The front door of a laboratory machine needs a window. Users watch the work through it, and UV-C lamps burn behind it between runs, so it must be clear to the eye but stop that light.

- The opening in the black ABS door skin is 1,164 x 369 mm with 12 mm corners; its centre is the datum.
- The window fits behind the skin, on its flat inner face.
- Frame members stand on the same face: 618 mm to either side, 222 mm below and 249 mm above the centre. They are steel tube, 20 mm deep, and glued to the skin.
- The door swings up by hand, so weight counts.
- No fasteners may show from the front.
- 200 a year.

Clear acrylic stops UV-C, and at 4 mm this pane weighs 1,200 x 405 x 4 mm x 1.19 g/cm³ = 2.3 kg. Glass of the same size would weigh about 4.9 kg, all of it lifted with the door.

The pane overlaps the opening by 18 mm all round, which makes it 1,200 x 405 mm. That gives some 56,000 mm² for an adhesive joint, so no screw holes are needed in a material that cracks from them. It also leaves 18 mm to the frame at each side and 20 mm below. Acrylic and ABS expand by similar amounts with warmth, but the steel frame holds the skin back. Over 20 °C the pane outgrows it by about 1,200 mm x (70 - 12) x 10⁻⁶ x 20 = 1.4 mm, or 0.7 mm at each end. The adhesive must therefore stay elastic, in a layer 2 mm thick, for which the frame's depth leaves room.

It is laser cut from cast sheet, with 10 mm corners. A flat outline needs no tool.

CAD program (build123d, mm):

```python
"""Pane."""

import math
from build123d import *

UP = (0, 0, 1)
RIGHT = (1, 0, 0)
BACK = (0, 1, 0)
WINDOW_W = 1164
WINDOW_H = 369
PANE_T = 4
PANE_LAP = 18


def outline(points):
    """A face through points (x, y) or (x, y, corner radius)."""
    corners, turns = [Vector(*p[:2]) for p in points], []
    for k, (point, corner) in enumerate(zip(points, corners)):
        a, b = (corners[k - 1] - corner).normalized(), (corners[(k + 1) % len(corners)] - corner).normalized()
        r, half = (*point, 0)[2], math.radians(a.get_angle(b)) / 2
        turns.append((corner + a * (r / math.tan(half)), corner + (a + b).normalized() * (r / math.sin(half) - r), corner + b * (r / math.tan(half))) if r else (corner, None, corner))
    edges = []
    for (start, middle, end), following in zip(turns, turns[1:] + turns[:1]):
        edges += [Edge.make_three_point_arc(start, middle, end)] if middle else []
        edges += [Edge.make_line(end, following[0])] if (end - following[0]).length > 1e-6 else []
    return Face(Wire(edges))


def rectangle(xs, ys, r=0):
    return [(xs[0], ys[0], r), (xs[1], ys[0], r), (xs[1], ys[1], r), (xs[0], ys[1], r)]


def centred(w, h, r=0, x=0, y=0):
    return rectangle((x - w / 2, x + w / 2), (y - h / 2, y + h / 2), r)


def prism(outlines, span, axis="Z", mode=Mode.ADD):
    """Extrudes one outline, or a list of them, over a span of an axis. Outlines lie in xy, yz or xz."""
    plane, way = {"Z": (Plane.XY.offset(span[0]), UP), "X": (Plane.YZ.offset(span[0]), RIGHT), "Y": (Plane.XZ.offset(-span[0]), BACK)}[axis]
    faces = [outlines] if isinstance(outlines, Face) else [outline(points) for points in (outlines if isinstance(outlines[0], list) else [outlines])]
    faces = [plane.from_local_coords(face) for face in faces]
    extrude(faces, span[1] - span[0], way, mode=mode)


with BuildPart() as pane:
    prism(centred(WINDOW_W + 2 * PANE_LAP, WINDOW_H + 2 * PANE_LAP, 10), (0, PANE_T))

result = pane.part
```
